A cable tray made of two 3 mm sheet angles, 250 mm wide outside, rests on steel arms, and something on each arm must hold the screws. The arm is a flat bar 40 mm wide and 10 mm thick that runs across the tray. From the tray's centre line, the angles have countersunk holes at 94 and 106 mm on both sides, for M4 screws 12 mm long. A person leaning on the tray's wall can pull a screw with 1.3 kN. The screws go in from above and must not touch the arm. 600 pieces are needed each year, in a hall with coolant mist.

Past the 3 mm sheet, a 12 mm screw reaches 9 mm down. Threads in the 10 mm arm itself would put the screws through the arm's own section, so I add a bar on top of it: S235 flat, 20 x 12 mm, sawn to the tray's 250 mm.

Twelve millimetres of height takes the full 9 mm of screw and leaves 3 mm before the arm. The pull of 1.3 kN over that thread is about 1,300 / (π × 4 × 9) = 11 MPa. Being 20 mm wide on a 40 mm arm, the bar leaves 10 mm on each side for a weld. The four M4 holes are tapped right through before welding, which is simpler than blind threads. The bar is coated together with the arm, with its threads masked.

CAD program (CadQuery, mm):

```python
"""Sleeper."""

import cadquery as cq

SLEEPER_W, SLEEPER_T = 20, 12
TRAY_W = 250
TRAY_HOLES = (19, 31)  # from the wall

SLEEPER_YS = [s * (TRAY_W / 2 - y) for s in (-1, 1) for y in TRAY_HOLES]

result = (
    cq.Workplane("XY")
    .rect(SLEEPER_W, TRAY_W)
    .extrude(-SLEEPER_T)
    .pushPoints([(0, y) for y in SLEEPER_YS])  # M4
    .circle(4 / 2)
    .cutBlind(-SLEEPER_T)
)
```
